A small carriage in a soldering robot slides on two upright 6 mm rods, 45 mm apart, each in a linear ball bushing. One cap is needed over each bushing to keep it in.

From the rod's axis, at the carriage's top face:
- The bushing is 12 mm across and stands 2 mm out of the face.
- The carriage is 20 mm wide there. It has two M2 threads, at 7 mm left, 6 mm front and at 7 mm right, 6 mm back.
- 9.5 mm from the axis begins a fixed stop toward the other rod and, at the front rod, a step opposite.
- With the carriage up, a washer 7 mm across on the rod's end sits 7 mm above the face.
- The rod must not touch the cap.
- Load: only the bushing's friction, a few newtons, over 5 mm of travel.

Two go into every machine, so 800 are made a year.

The bushing stands 2 mm proud, so a flat plate would not lie down on the carriage. The cap has a recess of that depth, 12.2 mm across, which covers the bushing's end while the cap's rim rests on the carriage. A 6.4 mm hole lets the rod pass with 0.2 mm all round.

In plan it is 20 × 18 mm: as wide as the carriage, and 0.5 mm short of stop and step. At 5 mm thick it stays 2 mm below the washer, and has room to sink the M2 heads 2 mm deep, flush with the top. The two screws sit on a diagonal, where the round recess leaves the most metal.

The load is next to nothing, so aluminium 6061-T6 is ample. The cap is milled and counterbored from both sides, then anodised. As it looks the same after half a turn, it can't be fitted the wrong way round.

The model, in OpenSCAD:

```openscad
// Bushing cap.

$fn = 96;
eps = 0.01;

CLEAR = 2.4;  // M2
COUNTERBORE = 4.2;
ROD_D = 6;
// LM6UU
BUSH_D = 12;
BUSH_L = 19;
BUSH_FLOOR = 2;
SLED_W = 20;
SLED_H = 19;
LID_L = 18;
LID_T = 5;
LID_SCREWS = [[-7, -6], [7, 6]];
LID_SINK = 2;
CORNER_R = 2;


module rounded_rectangle(size, r) {
    offset(r) offset(delta = -r) square(size, center = true);
}

// Screw hole into a top face at z = 0.
module counterbored(sink, depth) {
    translate([0, 0, -depth - eps]) cylinder(d = CLEAR, h = depth + 2 * eps);
    translate([0, 0, -sink]) cylinder(d = COUNTERBORE, h = sink + eps);
}


difference() {
    linear_extrude(LID_T) rounded_rectangle([SLED_W, LID_L], CORNER_R);

    // bushing seat and rod hole
    translate([0, 0, -eps])
        cylinder(d = BUSH_D + 0.2, h = BUSH_FLOOR + BUSH_L - SLED_H + eps);
    translate([0, 0, -eps])
        cylinder(d = ROD_D + 0.4, h = LID_T + 2 * eps);

    for (p = LID_SCREWS)
        translate([p.x, p.y, LID_T]) counterbored(LID_SINK, LID_T);
}
```
